A cable with its braid folded back, 5.5 to 8.5 mm thick, has to lie in this hinged lower cover of a jack and be gripped and earthed there while a clamp presses from above. Measured from the middle of the jack's face, the hinge axis is 14.7 back and 8.75 down, in 1.2 mm seats; the cover swings through 100 degrees. Two plastic fingers, 1.65 to 4.4 to each side, pass under the axis with their tops 8.95 down, or 8.5 down from 15.4 back. The seats are open forward and down, and these fingers keep the hinge bar in them: it may rest on them, but must not force them down at any angle. The cover also pushes a wire cap, whose back ends 23.65 back, with 100 N. Barbs on the upper cover spring 0.2 over its sides, 4.75 from the middle, and catch 3.7 down. An earth lead arrives on a 2.8 x 0.8 push-on terminal, and nothing may pass 29 back. The need is 1,000,000 a year.

Earthing, hinging and pressing all ask for metal, and the shape is too solid for sheet, so it is a nickel-plated zinc casting.

The cradle is an arc of 5 mm radius, which takes the thickest cable with room for its braid. Four pointed teeth stand about 1 mm out of it and bite the braid. The cradle's front face and two lobes above it press the cap.

A plain 1.1 mm hinge bar would reach 9.3 down, 0.35 into the plastic fingers. I neck it to 0.8 mm over them and set the neck 0.35 off the axis, in the direction halfway through the swing, so that it clears them both shut and fully open. The gap there is 0.025 mm, less than the bar's 0.05 mm play in its seats, so the neck can settle on the fingers, and they hold the bar in.

Grooves 0.3 mm deep in the cradle's sides take the barbs and run out at the rear, so a slide can form them. The earth tab hangs on a stem under the cradle, 2.8 x 0.8 mm. It is only 4 mm long to end flush at the rear, so a full-length receptacle will not latch. The tab has no dimple either, so a short one holds by friction alone. The lead must have a receptacle that grips within 4 mm, and must be tied to the cable behind the jack so that no pull reaches it.

CAD program (CadQuery, mm):

```python
"""Lower jaw."""

import cadquery as cq
from math import cos, radians, sin, tan

WIDTH, LENGTH, HEIGHT = 14.5, 29, 19.5
SIDE, TOP = WIDTH / 2, HEIGHT / 2
DRAFT, PLAY, EDGE_R, CORNER_R = 0.5, 0.1, 0.3, 1
BODY_L = 16.4
SLOPE = 48
LEAD_IN = 0.2
PIVOT, BAR_R = cq.Vector(14.7, 8.75), 0.55
EAR_R, EAR_X, EAR_RAKE = 0.65, 6.5, 52
NECK_R = 0.4
NECK_OFF = 0.35
SEAT_R = 0.6
OPEN = 100
JAW_Y, JAW_NOTCH_Y = BODY_L + PLAY, 18.9
JAW_INSIDE_X, JAW_INSIDE_Z = 6.35, 8.6
RAIL_X = 4.85
RAIL_Y = 27.15
SEAM = [(JAW_Y, 1.85), (17.3, 1.85), (RAIL_Y, -1.9)]
STEP_Y, STEP_Z = 25.7, -5.25
GRIPS, GRIP_W, GRIP_DEPTH, GRIP_DRAFT = [(20.9, 6), (23.1, 8.8)], 0.85, 0.25, 20
PRESS_Y, WALL_X = 23.85, JAW_INSIDE_X + PLAY
LOBE_X, LOBE_Z, LOBE_END = 4.1, -1.4, 27.4
EARTH_X, EARTH_Y, EARTH_Z = 2.7, 25, -6.45
TAB_W, TAB_T, TAB_Z, TAB_STEM, TAB_LEAD = 2.8, 0.8, -8.9, 0.65, 0.4
LOCK_Z, LOCK_H, LOCK_RAKE, LOCK_RAMP = -3.7, 0.3, 25, 15  # barbs on the upper jaw, grooves in the cradle
CLAMP_X, CABLE_R, CABLE_Z, CRADLE_Z = RAIL_X - PLAY, 5, 0.55, -2.65
TOOTH_R, TOOTH_H = 0.45, 1.1
CRADLE_TEETH_PITCH = (2.6, 2)
CRADLE_TEETH_Y = 27
WALL = 1
FINGER_X = (1.65, 4.4)


def front(y):
    """Sketch plane (x, z) at y; it extrudes toward the face."""
    return cq.Workplane("XZ", origin=(0, y, 0))


def level(z):
    return cq.Workplane("XY", origin=(0, 0, z))


def profile(x):
    """Sketch plane (y, z) at x."""
    return cq.Workplane("YZ", origin=(x, 0, 0))


def lies_at(edge, x):
    return abs(abs(edge.Center().x) - x) < 0.01


def polar(length, angle):
    return cq.Vector(length * cos(radians(angle)), length * sin(radians(angle)))


def flared(z, x, y, height):
    """Block from -x to x and from 0 to y at z, widening by the draft over its height."""
    grow = 2 * abs(height) * tan(radians(DRAFT))
    return (
        level(z).center(0, y / 2).rect(2 * x, y)
        .workplane(offset=height).rect(2 * x + grow, y + grow)
        .loft()
    )


def jaw_side(up, rear):
    """Side view of a jaw: ear, front edge and seam, then its own rear points."""
    nose = PIVOT + polar(EAR_R / sin(radians((EAR_RAKE + SLOPE) / 2)), 180 + (EAR_RAKE - SLOPE) / 2)
    ear = [(nose.x + (TOP - nose.y) / tan(radians(EAR_RAKE)), TOP), (nose.x, nose.y), (JAW_Y, nose.y - (JAW_Y - nose.x) * tan(radians(SLOPE)))]
    return (
        profile(-SIDE)
        .polyline([(y, up * z) for y, z in ear] + SEAM[:2] + rear).close()
        .extrude(WIDTH)
        .edges(cq.selectors.NearestToPointSelector((0, nose.x, up * nose.y))).fillet(EAR_R)
        .edges(cq.selectors.NearestToPointSelector((0, *rear[-1]))).fillet(CORNER_R)
    )


def jaw_features(body, up):
    """What both jaws have: hollow, hinge notch, grip grooves and hinge bar."""
    hollow = flared(up * JAW_INSIDE_Z, JAW_INSIDE_X, PRESS_Y, -up * HEIGHT).edges().fillet(EDGE_R)
    hollow = hollow.union(flared(up * TOP, EAR_X, JAW_NOTCH_Y, -up * HEIGHT))
    body = body.cut(hollow)
    for y, length in GRIPS:
        body = body.cut(level(up * TOP).center(0, y).slot2D(length, GRIP_W).extrude(-up * GRIP_DEPTH, taper=GRIP_DRAFT))
    bar = profile(EDGE_R - SIDE).moveTo(PIVOT.x, up * PIVOT.y).circle(BAR_R).extrude(2 * (SIDE - EDGE_R))
    return body.union(bar)


def barb(play):
    """Section of the lock's barb on the rail's inner face: raked catch, land, lead-in."""
    crest = RAIL_X - LOCK_H - play
    return [(RAIL_X, LOCK_Z + LOCK_H * tan(radians(LOCK_RAKE))), (crest, LOCK_Z - play * tan(radians(LOCK_RAKE))),
            (crest, LOCK_Z - LEAD_IN - play), (RAIL_X, LOCK_Z - LEAD_IN - play - (LOCK_H + play) / tan(radians(LOCK_RAMP)))]


def earth_pocket(inset):
    """Outline of the pocket around the earth tab and its stem, drawn in by inset."""
    x, stem, tab = EARTH_X - inset, TAB_STEM / 2 + inset, TAB_W / 2 + inset
    half = [(x, -TOP - WALL + inset), (x, EARTH_Z - inset), (stem, EARTH_Z - inset),
            (stem, TAB_Z + TAB_T + inset), (tab, TAB_Z + TAB_T + inset), (tab, TAB_Z - inset)]
    return half + [(-u, v) for u, v in reversed(half)]


shoulder = cq.Vector(*SEAM[2]) + (cq.Vector(*SEAM[1]) - cq.Vector(*SEAM[2])).normalized() * PLAY
jaw = jaw_side(-1, [(shoulder.x, shoulder.y), (shoulder.x, STEP_Z), (STEP_Y, STEP_Z), (STEP_Y, -TOP)])
jaw = (
    jaw.edges()
    .filter(lambda e: lies_at(e, SIDE) and e.Center().z < STEP_Z - PLAY and e.Center().y > JAW_Y)
    .fillet(EDGE_R)
)
jaw = jaw.cut(
    front(LENGTH).center(0, (STEP_Z + TOP) / 2).rect(2 * WALL_X, TOP - STEP_Z).extrude(LENGTH - JAW_NOTCH_Y)
)

# cradle block, and the two lobes that press the cap
block = (
    cq.Workplane("XY", origin=(0, PRESS_Y, -TOP))
    .box(2 * CLAMP_X, LENGTH - PRESS_Y, CRADLE_Z + TOP, centered=(True, False, False))
    .edges(">Y and <Z").fillet(CORNER_R)
)
block = (
    block.edges()
    .filter(lambda e: lies_at(e, CLAMP_X) and e.Center().y > STEP_Y and e.Center().z < CRADLE_Z - PLAY)
    .fillet(EDGE_R)
)
jaw = jaw.union(block)
jaw = jaw.cut(front(LENGTH).moveTo(0, CABLE_Z).circle(CABLE_R).extrude(LENGTH - JAW_NOTCH_Y))
jaw = jaw.faces(">Y").edges("%CIRCLE").fillet(LEAD_IN)
lobe = (
    profile(LOBE_X)
    .polyline([(PRESS_Y, CRADLE_Z), (PRESS_Y, LOBE_Z), (LOBE_END, CRADLE_Z + EDGE_R), (LOBE_END, CRADLE_Z)]).close()
    .extrude(CLAMP_X - LOBE_X)
    .edges(">Z").fillet(2 * EDGE_R)
)
jaw = jaw.union(lobe).union(lobe.mirror("YZ"))
tooth = cq.Solid.makeCone(TOOTH_R, PLAY, TOOTH_H + PLAY)
jaw = jaw.union(
    cq.Workplane("XY", origin=(0, CRADLE_TEETH_Y, CABLE_Z - CABLE_R))
    .rarray(*CRADLE_TEETH_PITCH, 2, 2)
    .eachpoint(lambda loc: tooth.moved(loc), useLocalCoordinates=True)
)
jaw = jaw_features(jaw, -1)

# the bar is necked where it rides on the fingers
seat, neck = [
    profile(FINGER_X[0] - PLAY / 2)
    .moveTo(*(cq.Vector(PIVOT.x, -PIVOT.y) + polar(off, 90 + OPEN / 2)).toTuple()[:2])
    .circle(radius)
    .extrude(FINGER_X[1] - FINGER_X[0] + PLAY)
    for off, radius in ((0, SEAT_R), (NECK_OFF, NECK_R))
]
jaw = jaw.cut(seat).cut(seat.mirror("YZ"))
jaw = jaw.union(neck).union(neck.mirror("YZ"))

# earth tab on its stem
depth = LENGTH - EARTH_Y
jaw = jaw.cut(
    front(LENGTH).polyline(earth_pocket(0)).close()
    .workplane(offset=depth).polyline(earth_pocket(depth * tan(radians(DRAFT)))).close()
    .loft()
)
jaw = jaw.edges("|Z and >Y").filter(lambda e: lies_at(e, TAB_W / 2)).chamfer(TAB_LEAD)

# grooves into which the upper jaw's barbs click; they run out at the rear
groove = front(LENGTH).polyline(barb(PLAY)).close().extrude(LENGTH - STEP_Y)
jaw = jaw.cut(groove).cut(groove.mirror("YZ"))

result = jaw
```
